- Half of a ball-shaped friction joint between a lamp's arm and its socket. Datum: the joint plane and the pivot axis square to it.
- The other half has a rim 18 to 21 mm across, pressed on with 640 N. The joint must hold 0.5 N m.
- Pivot screw: a 4.9 mm shank whose shoulder seats 4 mm inside this half, then 6 mm of M4 thread.
- A 2.5 mm pin stands 2 mm out of the other half, 7 mm from the axis. It is 52 degrees round from this half's neck with the head in line, and 142 degrees with the head square. It must stop the head at both.
- The socket's cap screws on by M10 x 1, against a shoulder 22 mm from the axis.
- Three 2 mm cores in 4.8 mm sleeving pass from the other half, round the shank, to the socket.
- Visible brass. 600 a year.

The cores decide the inside. A 7 mm bore in the threaded end leads into a 5.5 mm hole that slants by 9 degrees into the half ball. There a channel 6 mm wide and 4 mm deep runs 165 degrees round one side of the shank. Its end is countersunk where it faces the other half's opening.

The face inside 18 mm is 0.2 mm lower, so only the rim bears. Friction there acts at the largest radius: 0.15 x 640 N x 9.75 mm = 0.94 N m.

The pin runs in a track on the side away from the cores, 3 mm wide, 2.5 mm deep and 90 degrees long. Its play lets the head go 2 degrees past each end.

At the centre a counterbore, 6 mm across and as deep as the channel, seats the screw's shoulder, and the M4 thread goes through the 6.5 mm below it. The neck is 14 mm thick. The part is turned from free-cutting C360 bar and then milled, with round inside corners for the cutters.

The model, in OpenSCAD:

```openscad
// Socket swivel.

$fn = 96;

EPS = 0.01; // overlap where solids join and cutters open a face

FINE = 1; // pitch of all lamp threads
// M10 x 1 lamp thread
NIPPLE_D = 10;
NIPPLE_L = 8;
NIPPLE_BORE = 7;
RELIEF_W = 2;
RELIEF_DEPTH = 0.7;
M4 = 4;
BALL_D = 21;
NECK_D = 14;
NECK_L = 22;
BALL_PLAY = 0.2;
// the halves bear only on their rims
RIM_BORE = 18;
RIM_H = 0.2;
// the cores' way round one side of the pivot
CUP_R = 5;
CUP_W = 6;
CUP_DEPTH = 4;
CUP_ANGLE = -165;
// rises from the axis over the other half's rim
BORE_L = 7.5;
PASSAGE_D = 5.5;
PASSAGE_SLANT = 9;
PASSAGE_AT = 26;
PASSAGE_L = 20;
// opens the passage into the cup
MOUTH_AT = 7.5;
MOUTH_DEPTH = 2.5;
// countersinks the cup's end, which faces the other half's mouth when the head is in line
SINK_AT = 6.5;
SINK_D = 3.6;
STOP_R = 7;
STOP_ANGLE = 128;
// the pin's track in the socket's half
TRACK_W = 3;
TRACK_DEPTH = 2.5;
SWING = 90;
TRACK_START = 180 - STOP_ANGLE;
NIPPLE_END = NECK_L + NIPPLE_L;

function polar(radius, angle) = radius * [cos(angle), sin(angle)];

// A male thread that hangs from a shoulder at z = 0, with its relief and chamfer.
module threaded_end(d, length, pitch = FINE) {
    r = d / 2;
    width = RELIEF_W * pitch;
    depth = RELIEF_DEPTH * pitch;
    rotate_extrude()
        polygon([
            [0, EPS], [r - depth, EPS], [r - depth, -width], [r, -width],
            [r, depth - length], [r - depth, -length], [0, -length]
        ]);
}

// A hole down from z = 0 that ends in the drill's point.
module drilled(d, depth, angle) {
    rotate_extrude()
        polygon([
            [0, EPS], [d / 2, EPS], [d / 2, -depth],
            [0, -depth - d / 2 / tan(angle / 2)]
        ]);
}

// Lay a shape's z axis along x, dipped by the slant, with its origin at x.
module along_x(x, slant = 0) {
    translate([x, 0, 0])
        rotate([0, 90 + slant, 0])
            children();
}

// A pocket of the given outline, up from z = 0.
module pocket(depth) {
    translate([0, 0, -EPS])
        linear_extrude(depth + EPS)
            children();
}

// The outline of a round-ended slot about the z axis.
module arc_slot(r, start, swing, width) {
    end = start + swing;
    way = swing > 0 ? 1 : -1;
    steps = $fn / 2;
    inner = r - width / 2;
    outer = r + width / 2;
    polygon(concat(
        [for (i = [0 : steps]) polar(inner, start + swing * i / steps)],
        [for (i = [1 : steps - 1])
            polar(r, end) + polar(width / 2, end + way * (180 - 180 * i / steps))],
        [for (i = [0 : steps]) polar(outer, end - swing * i / steps)],
        [for (i = [1 : steps - 1])
            polar(r, start) + polar(width / 2, start - way * 180 * i / steps)]
    ));
}

// The cores' way, open to the room around the pivot.
module cup() {
    pocket(CUP_DEPTH) {
        arc_slot(CUP_R, 0, CUP_ANGLE, CUP_W);
        circle(d = CUP_W);
    }
}

module mouth() {
    pocket(MOUTH_DEPTH)
        hull() {
            translate([CUP_R, -CUP_W / 2])
                square([MOUTH_AT - CUP_R, CUP_W]);
            translate([MOUTH_AT, 0])
                circle(d = CUP_W);
        }
}

module sink() {
    translate([-SINK_AT, 0, RIM_H - EPS])
        cylinder(h = SINK_D / 2 + EPS, r1 = SINK_D / 2 + EPS, r2 = 0);
}

// Half a hollow ball above z = 0, with a whole neck along x; the cores pass from its bore into the cup.
module swivel_half() {
    difference() {
        union() {
            sphere(d = BALL_D);
            along_x(0)
                cylinder(h = NECK_L, d = NECK_D);
            translate([NECK_L, 0, 0])
                rotate([0, -90, 0])
                    threaded_end(NIPPLE_D, NIPPLE_L);
        }
        along_x(NIPPLE_END)
            drilled(NIPPLE_BORE, BORE_L, 140);
        along_x(PASSAGE_AT, PASSAGE_SLANT)
            drilled(PASSAGE_D, PASSAGE_L, 118);
        // the other half
        translate([0, 0, -BALL_D])
            cylinder(h = BALL_D, r = BALL_D / 2 + BALL_PLAY);
        pocket(RIM_H)
            circle(d = RIM_BORE);
        cup();
        mouth();
        sink();
    }
}

difference() {
    swivel_half();
    pocket(BALL_D)
        circle(d = M4);
    pocket(TRACK_DEPTH)
        arc_slot(STOP_R, TRACK_START, SWING, TRACK_W);
}
```
